Water jets at 80 °C and disinfectant must be kept out of the gap between a robot's turning column and its fixed base.

The column has a downward-facing recess, 174 mm in diameter and 4 mm deep; take its mouth as datum. Facing it, 9 mm below, is a polished flat steel ring, 172 mm inside and 190 mm outside. The gap can stray by about 0.4 mm. The recess floor is a ledge only 2 mm wide, round a cast bore of 170 mm. A steel band, 170.3 mm outside, 1 mm thick and 9 mm long, starts level with that floor and stiffens the seal from within. All but 0.15 mm of its wall lies over the bore, so the ledge carries the seal's rubber foot, not the band.

The column turns ±180 degrees at up to 455 degrees/s and is lowered onto the base from above. Yearly need: 300 seals.

A face-running lip suits a column that is simply lowered onto its ring. FKM stands the heat and the cleaning agents, and rubbing speed is modest: 7.9 rad/s × 0.093 m = 0.74 m/s.

The seal is pressed and cured onto the primed band in a two-part mould, so rubber and band go in as one. The foot is 1.85 mm thick between band and recess wall, and is moulded 0.4 mm larger in radius. The band squeezes it by 0.4 / 2.25 = 18%, which both holds and seals it. A taper at the foot's leading edge starts it into the recess.

The lip, about 1 mm thick, flares outward to a tip 9.8 mm below the mouth. It is therefore bent 0.8 mm, twice what the gap can stray, and always touches. Water from outside presses it onto the ring. The rubber also covers the band's free end, and the band backs the skirt against a direct jet.

The part in FreeCAD (millimetres):

```python
"""S seal."""

import FreeCAD as App
import Part
from FreeCAD import Vector

SQUEEZE = 0.8  # by which each seal's lip is bent; twice what the sizes behind it can stray

S_RING = (190, 178, 172, 200)  # outside, spigot, bore, face
TURRET_FOOT = 209
S_SEAL = (174, 178, 188, 4)  # diameters at foot, root and lip, and the foot's depth


def turn(profile):
    """Revolves a profile of (radius, height) about z."""
    points = [Vector(r, 0, z) for r, z in profile]
    face = Part.Face(Part.makePolygon(points + points[:1]))
    return face.revolve(Vector(0, 0, 0), Vector(0, 0, 1), 360)


SEAL_WALL, SEAL_GRIP = 1.85, 0.4  # of the foot, inside and beyond the recess's wall: it is squeezed 18%
BAND_WALL = 1  # each seal is moulded onto a steel band, which holds its foot against that wall
BAND_REACH = 5  # and backs its skirt against a jet, so far into the gap


def seal_foot(r, depth):
    return [(r - SEAL_WALL, -depth), (r - 0.2, -depth), (r + SEAL_GRIP, 0.8 - depth), (r + SEAL_GRIP, 0)]


def over_band(r, z):
    return [(r - SEAL_WALL - BAND_WALL, z), (r - SEAL_WALL, z)]


def lip_seal_profile(sizes, gap, reach):
    """The foot is pressed into the housing at z < 0. The thin lip flares out on the running ring at z = gap, and water from outside closes it."""
    foot, root, lip, depth = sizes[0] / 2, sizes[1] / 2, sizes[2] / 2, sizes[3]
    tip = gap + SQUEEZE
    return [*seal_foot(foot, depth), (root, 0), (lip - 2.5, gap - 2), (lip - 0.6, tip - 0.5), (lip - 1.2, tip), (lip - 3.7, gap - 1.8), (foot - SEAL_WALL, reach + 1), *over_band(foot, reach)]


result = turn(lip_seal_profile(S_SEAL, TURRET_FOOT - S_RING[3], BAND_REACH))
Part.show(result)
```
